This part closes the back of a hollow-shaft motor over its electronics. The motor is bolted with its rim against a flat plate, so nothing may stand above the rim.

Depths are from the rim's face. The seat is 1.7 mm deep and 101.5 mm across. Four pockets, 8.5 mm wide with round ends, extend it outward; in each is an M2 thread, 4.4 mm deep, at radius 54 mm. They lie at 60°, 120°, 240° and 292° counter-clockwise from the connectors, seen from behind. A 45 mm shaft turns through the middle and ends 0.5 mm below the face.

At 0° two sockets lie just under the seat. Their plugs are freed with tweezers at radius 52 mm and beyond, and that must stay possible with this part on. It carries no load, but technicians take it off for repairs. We need 500 a year.

A flat plate is enough. I laser-cut it from 5052-H32 sheet, 1.52 mm thick, which sits 0.18 mm below the rim in its 1.7 mm seat. The frame plate then touches only the rim.

The disc is 101 mm across, 0.25 mm smaller than the seat all round. At the connectors it ends at radius 50.5 mm, short of the plugs' latches. The centre hole of 46 mm leaves 0.5 mm round the turning shaft.

Four ears, 8 mm wide, reach out to the threads. The rounds at their roots are only 0.5 mm, which leaves 0.16 mm to the sharp corners between seat and pockets. Rounds of 1 mm would overlap those corners by 0.02 mm, and the plate wouldn't drop in. The screws are countersunk, because any other head would stand above the rim: the sink is 4.5 mm across and 1.05 mm deep, over a 2.4 mm hole. An M2 × 5 screw then has about 3.5 mm in the thread.

The uneven fourth ear means that the plate fits neither turned nor inside out, so the countersinks always face the screws. Black anodising finishes it.

CAD program (CadQuery, mm):

```python
"""Rear cover.

z = 0 is the seat's floor, 1.7 mm below the rim's face; z grows toward that face, and the connectors lie toward +x.
"""

from math import cos, hypot, radians, sin
import cadquery as cq

RUNNING_GAP = 0.5
BEARING_BORE = 45
COVER_D = 101
COVER_THICK = 1.52
EAR_R = 54
EAR_WIDTH = 8
EAR_ROUND = 0.5  # at the ears' roots: 1 mm would foul the corners between seat and pockets
COVER_HOLE = 2.4
COVER_SINK = 4.5
EAR_ANGLES = (60, 120, 240, 292)  # uneven: the cover fits neither turned nor inside out


def polar(r, angle):
    return r * cos(radians(angle)), r * sin(radians(angle))


def at_ear_root(edge):
    c = edge.Center()
    return abs(hypot(c.x, c.y) - COVER_D / 2) < 0.01 and abs(c.y) > 1


# Toward +x it ends short of the latches of the two plugs
cover = cq.Workplane("XY").circle(COVER_D / 2).extrude(COVER_THICK)
for a in EAR_ANGLES:
    ear = (
        cq.Workplane("XY")
        .center(*polar(EAR_R - EAR_WIDTH / 2, a))
        .slot2D(2 * EAR_WIDTH, EAR_WIDTH, a)
        .extrude(COVER_THICK)
    )
    cover = cover.union(ear)

cover = (
    cover.edges("|Z").filter(at_ear_root).fillet(EAR_ROUND)
    .faces(">Z").workplane(origin=(0, 0, 0))
    .hole(BEARING_BORE + 2 * RUNNING_GAP)
    .pushPoints([polar(EAR_R, a) for a in EAR_ANGLES])
    .cskHole(COVER_HOLE, COVER_SINK, 90)
)

result = cover
```
